This disposable, see-through vessel carries up to 1000 µL on a hand pipette, shows 100, 500 and 1000 µL by eye within 5%, and keeps a full charge 10 mm clear of the pipette's cone, whose end is 6.8 mm across, widens 0.07 mm per mm and seats 9 mm from the mouth with 0.03 mm of press on the diameter. An ejector sleeve pushes on the mouth face, and before use the piece hangs point down in a plate with 7.3 mm holes at 9 mm pitch, with 30 mm of room above the plate and 65 mm below, where it takes a mounting push of 50 N. We need 50 million a year, able to stand water, ethanol, bleach and unloaded steam at 121 °C, and loose ones that slide into each other must not wedge.

Steam, bleach and the need to see the liquid point to clarified medical polypropylene, injection moulded in one shot. The socket follows the cone's taper, but only four ring crests and a seat at 9 mm touch it; full contact would need a harder push.

The shoulder sits 24.2 mm from the mouth, 15.2 mm past the cone's end, and doubles as the 1000 µL mark. Two 0.1 mm steps in the outside diameter mark 500 and 100 µL, so nothing is printed.

Eight ribs, 8.25 mm over their ends, carry the push on about 2.24 mm² round the hole: 22 MPa at 50 N. They spare the collar a 1 mm wall that would cool slowly. The 7.05 mm barrel passes the hole, and clears another tip's socket by 0.034 mm when nested, a margin that moulding spread could use up.

The 8.7 mm rim leaves 0.3 mm to its neighbour. Outside diameters fall from its widest edge to the point, so the cavity draws off without a lengthwise seam. Two flats on the rim take the gates.

CAD program (build123d, mm):

```python
"""Tip, drawn point up, with heights from the mouth."""

from math import radians, tan
from build123d import *

LENGTH = 82
RIM_H = 1
SEAM_Z = 5.8  # tool seam round the collar
SEAT_Z = 9  # where the end of the pipette's cone seats
SHOULDER_Z = 24.2  # rib ends, and the level of 1000 µL
MARK_500_Z = 42.8
MARK_100_Z = 64.7
RIM_D = 8.7  # at its upper edge, where the mould parts
COLLAR_D = 8.35
SEAM_D = 8.15
WAIST_D = 7.65  # at the socket's end: the collar follows the socket, with a wall of 0.46 to 0.58
SHOULDER_D = 7.25  # the collar ends in a narrow ledge between the ribs
BARREL_D = 7.05  # the barrel clears another tip's socket, so that nested tips stop on their rib ends
MARK_500_D = 6.2
MARK_100_D = 4.9
POINT_D = 1.4
POINT_R = 0.1
MARK_STEP = 0.1  # the diameter falls by this at each level mark
SEAM_STEP = 0.05
RIM_DRAFT = 1
GATES = 2
GATE_FLATS_W = 8.6
RIBS = 8
RIB_FOOT_W = 0.65  # at the crest
RIB_END_W = 0.55
RIB_LEAN = 5
RIB_R = 0.1
RIB_FOOT_D = 8.55
RIB_SEAM_D = 8.45
RIB_END_D = 8.25
SOCKET_D = 7.4
SOCKET_TAPER = 0.07  # on the diameter, a mm
SOCKET_DEPTH = 13
LEAD_IN_D = 7.7
LEAD_IN_H = 0.6
RINGS = 4
RING_Z = 2
RING_PITCH = 1
RING_H = 0.05  # the bore is relieved by this round the rings
RING_R = 0.25
RAMP_H = 1  # the relief runs out into the seat
BORE_1000_D = 6.25
BORE_500_D = 5.45
BORE_100_D = 4.2
ORIFICE_D = 0.8


def socket_d(z):
    """The standard taper's diameter at a depth z."""
    return SOCKET_D - SOCKET_TAPER * z


def radii(rows):
    """Points of a half section from rows of (diameter, height)."""
    return [(d / 2, z) for d, z in rows]


MOUTH_D = RIM_D - 2 * RIM_H * tan(radians(RIM_DRAFT))
OUTSIDE = [
    (MOUTH_D, 0),
    (RIM_D, RIM_H),
    (COLLAR_D, RIM_H),
    (SEAM_D, SEAM_Z),
    (SEAM_D - SEAM_STEP, SEAM_Z),
    (WAIST_D, SOCKET_DEPTH),
    (SHOULDER_D, SHOULDER_Z),
    (BARREL_D, SHOULDER_Z),
    (MARK_500_D, MARK_500_Z),
    (MARK_500_D - MARK_STEP, MARK_500_Z),
    (MARK_100_D, MARK_100_Z),
    (MARK_100_D - MARK_STEP, MARK_100_Z),
    (POINT_D, LENGTH),
]
BORE = [
    (LEAD_IN_D, 0),
    (socket_d(LEAD_IN_H) + 2 * RING_H, LEAD_IN_H),
    (socket_d(SEAT_Z - RAMP_H) + 2 * RING_H, SEAT_Z - RAMP_H),
    (socket_d(SEAT_Z), SEAT_Z),
    (socket_d(SOCKET_DEPTH), SOCKET_DEPTH),
    (BORE_1000_D, SHOULDER_Z),
    (BORE_500_D, MARK_500_Z),
    (BORE_100_D, MARK_100_Z),
    (ORIFICE_D, LENGTH),
]


def make_bore():
    """The room inside the tip, from the mouth to the orifice."""
    with BuildPart() as bore:
        with BuildSketch(Plane.XZ):
            Polygon((0, 0), *radii(BORE), (0, LENGTH), align=None)
            # Sealing rings
            heights = [RING_Z + i * RING_PITCH for i in range(RINGS)]
            with Locations([(socket_d(z) / 2 + RING_R, z) for z in heights]):
                Circle(RING_R, mode=Mode.SUBTRACT)
        revolve(axis=Axis.Z)
    return bore.part


def make_rib():
    """One tapered rib with a rounded crest, in two lengths that meet at the seam."""
    root = BORE_1000_D / 2
    lower = radii([(RIB_FOOT_D, RIM_H), (RIB_SEAM_D, SEAM_Z)])
    upper = radii([(RIB_SEAM_D - SEAM_STEP, SEAM_Z), (RIB_END_D, SHOULDER_Z)])
    with BuildPart() as rib:
        for length in (lower, upper):
            for crest, z in length:
                top = (RIB_FOOT_W + (RIB_END_W - RIB_FOOT_W) * (z - RIM_H) / (SHOULDER_Z - RIM_H)) / 2
                base = top + (crest - root) * tan(radians(RIB_LEAN))
                with BuildSketch(Plane.XY.offset(z)) as section:
                    Polygon((root, -base), (crest, -top), (crest, top), (root, base), align=None)
                    fillet(section.vertices().group_by(Axis.X)[-1], RIB_R)
            loft(ruled=True)
    return rib.part


rib, bore = make_rib(), make_bore()
with BuildPart() as tip:
    # Rim, collar, barrel and nose
    with BuildSketch(Plane.XZ):
        Polygon((0, 0), *radii(OUTSIDE), (0, LENGTH), align=None)
    revolve(axis=Axis.Z)
    fillet(tip.edges().sort_by(Axis.Z)[-1], POINT_R)
    # Gate flats, drafted like the rim
    with PolarLocations(GATE_FLATS_W / 2, GATES), Locations(Location((0, 0, RIM_H), (0, RIM_DRAFT, 0))):
        Box(RIM_H, RIM_D, 3 * RIM_H, align=(Align.MIN, Align.CENTER, Align.CENTER), mode=Mode.SUBTRACT)
    # Ribs, then the socket and bore
    with PolarLocations(0, RIBS):
        add(rib)
    add(bore, mode=Mode.SUBTRACT)

result = tip.part
```
